This is the visible base of a traditional table lamp with an old-brass look, made 12,000 times a year and kept in dry rooms; it hides an iron ballast and may be at most 210 mm across. Heights run from the table: the ballast has a flange 181 mm across up to 10 mm, then a hat 90 mm across with a flat top at 43.7 mm that supports the cover, and a felt pad 186 mm across lies under everything, its top at 3 mm. An M12 stud on the axis, below a body 24 mm across, clamps the cover to the ballast against a moment of 6.2 N m, and the foot of a flared neck, 84 mm across, has to lie flat around that body.

The ballast gives the mass, so the cover can be a thin shell: 0.8 mm DC01 steel, drawn in two stages, restruck, trimmed and pierced, then polished and brass plated. At this volume the press tools cost little per piece.

The deck is flat out to about 43 mm radius, enough for the neck's foot. From there it falls slightly and drops in two steps to a rim 187 mm across, which ends at the pad's top. The steps give the traditional outline and stiffen what would be a wide, flat sheet.

Every upright wall leans outwards on its way down, so nothing is undercut. No bend radius is below 1.6 mm, twice the thickness. The rim clears the ballast's flange by about 2 mm all round. The 13 mm centre hole passes the stud, and the sheet under the body is only squeezed, with iron right behind it.

CAD program (CadQuery, mm):

```python
"""Base cover."""

import math
import cadquery as cq

PAD_T = 3
BASE_R, RIM_R, RIM_Z, STEP_R, STEP_Z, DECK_R, DECK_Z = 93.5, 92, 29, 82.5, 37, 67, 44.5
COVER_T = 0.8
NECK_FOOT_R = 42
STUD_HOLE = 13
COVER_LINE = [(0, DECK_Z), (NECK_FOOT_R + 3, DECK_Z, 60), (DECK_R - 0.5, DECK_Z - 1.5, 4), (DECK_R + 0.5, STEP_Z, 1.6),
              (STEP_R - 0.5, STEP_Z - 1, 4), (STEP_R + 0.5, RIM_Z + 0.5, 1.6), (RIM_R, RIM_Z, 2.5), (BASE_R, PAD_T)]


def wall(thickness, corners):
    """Section of a sheet that lies to the right of a line of (x, y, radius) corners."""
    near, radii = [cq.Vector(*c[:2]) for c in corners], [c[2] for c in corners[1:-1]]
    right = [(b - a).normalized().cross(cq.Vector(0, 0, 1)) for a, b in zip(near, near[1:])]
    far = [p + (n + m) * (thickness / (1 + n.dot(m))) for p, n, m in zip(near, right[:1] + right, right + right[-1:])]
    far_radii = [r + math.copysign(thickness, n.cross(m).z) for r, n, m in zip(radii, right, right[1:])]

    points = near + far[::-1]
    rounds = [0, *radii, 0, 0, *far_radii[::-1], 0]
    section = cq.Workplane("XZ").moveTo(near[0].x, near[0].y)
    for a, p, b, r in zip(points, points[1:], points[2:] + points[:1], rounds[1:]):
        if r == 0:
            section = section.lineTo(p.x, p.y)
            continue
        u, v = (p - a).normalized(), (b - p).normalized()
        setback = r * math.tan(u.getAngle(v) / 2)
        start, end = p - u * setback, p + v * setback
        section = section.lineTo(start.x, start.y).tangentArcPoint((end.x, end.y), relative=False)
    return section.close()


result = (
    wall(COVER_T, COVER_LINE)
    .revolve(360, (0, 0, 0), (0, 1, 0))
    .faces(">Z")
    .workplane(origin=(0, 0, DECK_Z))
    .hole(STUD_HOLE)
)
```
